A wound ring coil needs its outer covering. It has to hold the turns in place, add insulation toward a 660 V bar through the bore, and give foam pads and adhesive tape a surface to stick to.

Take the coil's centre as datum, with its axis as z and the lead side as +y. The bare coil is 67.8 mm outside, 41.2 mm in the bore and 32.9 mm wide, with corners of about 3.5 mm radius. Two pairs of enamelled wires, 1.25 and 0.71 mm, lift off the rim at z = +12.5 and z = -12.5 and rise toward the middle at 28 to 35 degrees. They pass the covering near x = +3, z = +10.5 and x = -3, z = -10.5, and must come through unpinched.

The housing's tunnel reaches 19.2 mm from the axis, and its saddles stand at 34.5 mm. One per transformer, 100,000 a year.

A ring has no open end, so a sleeve can't be slipped on. The covering is polyester tape, wound through the bore by a toroidal taping machine in two half-lapped layers. Apart from the wire openings, every place is then covered more than once, and the tape's own adhesive holds it.

The build is 0.3 mm. That brings the coil to 68.4 outside, which leaves 0.3 to the saddles, and to 40.6 in the bore, about 1.1 clear of the tunnel.

The tape passes on both sides of each wire pair and leaves an opening 5 wide and 6 long. This gives the two wires room to rise at their own angles without an edge of tape bearing on the enamel. The openings lie diagonally opposite each other on the rim, as the wire pairs do.

The model, in OpenSCAD:

```openscad
// Coil wrap.

$fn = 180;

CAP_DRAFT = 0.7;
CORE_OD = 61;
CORE_ID = 48;
CORE_W = 27;
CAP_T = 0.8;
CAP_PLAY = 0.3;
CAP_GAP = 0.8;
CAP_R = 1.4;
LAYER = 1.35;
TRIM_LAYER = 0.8;
WRAP_T = 0.3;
MAIN_X = 2;
TRIM_X = 4;
// where a pair comes through the wrap
SLIT_W = 5;
SLIT_L = 6;
SLIT_Y = 10.5;
CAP_H = (CORE_W - CAP_GAP) / 2 + CAP_T;
CAP_SIDE = CAP_PLAY + CAP_T + CAP_H * tan(CAP_DRAFT);
WINDING_R = CORE_OD / 2 + CAP_SIDE + LAYER;
COIL_R = WINDING_R + TRIM_LAYER + WRAP_T;
LEAD_X = (MAIN_X + TRIM_X) / 2;

module rounded_rectangle(width, height, r) {
    offset(r = r, $fn = 48)
        square([width - 2 * r, height - 2 * r], center = true);
}

// Section of the capped core, grown evenly
module section(grow) {
    rounded_rectangle(
        (CORE_OD - CORE_ID) / 2 + 2 * (CAP_SIDE + grow),
        CORE_W + 2 * (CAP_T + grow),
        CAP_R + grow
    );
}

// An even layer round the capped core, beginning so far out from the caps
module toroid(start, thickness) {
    rotate_extrude()
        translate([(CORE_OD + CORE_ID) / 4, 0])
            difference() {
                section(start + thickness);
                section(start);
            }
}

difference() {
    toroid(LAYER + TRIM_LAYER, WRAP_T);
    // the tape passes on both sides of each lead
    for (side = [-1, 1])
        translate([side * LEAD_X, COIL_R, side * SLIT_Y])
            cube([SLIT_W, 2 * TRIM_LAYER, SLIT_L], center = true);
}
```
